Each drive wheel of our robot slides on two upright 12 mm ground rods, with a coil spring round each rod pressing the wheel down. I need the piece between the spring's top and the deck, which also ends the wheel's upward travel.

Measured up from the base plate: the sliding carrier's top is at 89 in mid position, and the deck's underside is at 150. The spring is 30 mm outside, 26 inside, and must be 46 long in mid position. A rubber ring, 25 outside and 3 thick, will be stuck to your piece and must meet the carrier after 10 mm of rise.

The spring pushes with 20 to 50 N over the travel. If the robot lands on one wheel, each piece takes about 240 N. Dry, indoors; 800 a year.

The spring must end at 89 + 46 = 135 mm, which leaves 15 mm to the deck. A head 32 mm across and 15 high fills that and covers the spring's end coil.

The same piece reaches down inside the spring as the stop. Its spigot is 46 − 10 − 3 = 33 mm long, so the rubber meets the carrier after exactly 10 mm. At 25 mm across it matches the rubber and leaves 0.5 mm a side to the coils, which also keeps the spring upright.

I turn it from PA6 rod in one set-up. The 12.3 mm bore slips over the rod and cannot score it. At 240 N the spigot carries 240 / 372 mm² = 0.65 MPa, so plastic is ample. The spigot's tip is chamfered 0.5 mm to enter the spring.

The part in build123d (millimetres):

```python
"""Spring seat, upright as fitted. z = 0 is the head's underside, where the spring ends, 135 above the base plate."""

from build123d import *

PLATE_Z = 65
PLATE_T = 5
PLATE_TOP = PLATE_Z + PLATE_T
POST_L = 150
DECK_Z = PLATE_TOP + POST_L
TYRE_D = 140
AXLE_Z, TRAVEL = TYRE_D / 2, 10
GUIDE_D = 12
BUFFER_D = 25
BUFFER_T = 3
WING_Z = PLATE_TOP + BUFFER_T + TRAVEL - AXLE_Z
WING_H = 76
SPRING_Z = AXLE_Z + WING_Z + WING_H
SPRING_L = 46
SEAT_D, SEAT_L, SEAT_SPIGOT = 32, DECK_Z - SPRING_Z - SPRING_L, SPRING_L - TRAVEL - BUFFER_T


def turned(*profile):
    """A round piece from its (radius, z) outline."""
    with BuildPart() as p:
        with BuildSketch(Plane.XZ):
            Polygon(*profile, align=None)
        revolve(axis=Axis.Z)
    return p.part


bore, spigot = GUIDE_D / 2 + 0.15, BUFFER_D / 2

result = turned((bore, -SEAT_SPIGOT), (spigot - 0.5, -SEAT_SPIGOT), (spigot, 0.5 - SEAT_SPIGOT), (spigot, 0), (SEAT_D / 2, 0), (SEAT_D / 2, SEAT_L), (bore, SEAT_L))
```
